A hose mast stands on a fork: two upright legs joined on top by a crosspiece. This part stiffens the inside corner between leg and crosspiece.

- Leg and crosspiece are 44.45 mm square stainless tubes, walls 2.5 and 3.2 mm, mitred and welded at 90 degrees.
- The hose can pull the mast sideways with 150 N, which is 75 N for each leg. The legs are fixed at the foot, 843 mm below the crosspiece's axis. Half of that height is the lever at the corner: about 32 N m.
- The inside corner carries a weld seam of its own.
- Outdoors, wet with detergent.
- 20 a year, two to a machine.

Without help, the mitre seam alone turns 32 N m round the corner, in thin tube. A solid block in the corner spreads that over more wall.

It is cut from 12.7 x 38.1 mm flat 304 bar with two opposite 45 degree saw cuts, so no plate has to be profiled. Each cut face is 12.7 x √2 = 18 mm long and lies flat on one tube. The bar is 38.1 mm deep on a 44.45 mm tube, which leaves 3.2 mm on each side for a fillet weld. This strip is not flat: the tubes' corners are rounded, by 3.5 mm on the leg and 4.2 mm on the crosspiece. A 2 mm fillet still finds a footing, because 2 mm out from the block the tube has fallen away by only 0.9 and 1.3 mm. A wider one would run off round the corner.

The cuts do not quite meet. They leave a flat 1.3 mm wide instead of a sharp edge, and this keeps the point out of the very corner. A thick mitre seam there still has to be dressed before the block seats. Being symmetric, the same piece fits both corners.

The model, in FreeCAD:

```python
"""Mast gusset."""

import math
import FreeCAD as App
import Part
from FreeCAD import Vector

GUSSET_BAR, GUSSET_LONG = (12.7, 38.1), 14  # fills each corner under the crosspiece


def sawn(section, length, start=0, end=0):
    """A length of stock along z from 0; a mitre moves the cut by its tangent times x."""
    w, h = section
    x, y = w / 2, h / 2
    low = x * math.tan(math.radians(start))
    high = x * math.tan(math.radians(end))
    profile = Part.makePolygon([
        Vector(-x, -y, -low),
        Vector(x, -y, low),
        Vector(x, -y, length + high),
        Vector(-x, -y, length - high),
        Vector(-x, -y, -low),
    ])
    return Part.Face(profile).extrude(Vector(0, h, 0))


gusset = sawn(GUSSET_BAR, GUSSET_LONG, start=45, end=-45)

result = gusset
Part.show(result)
```
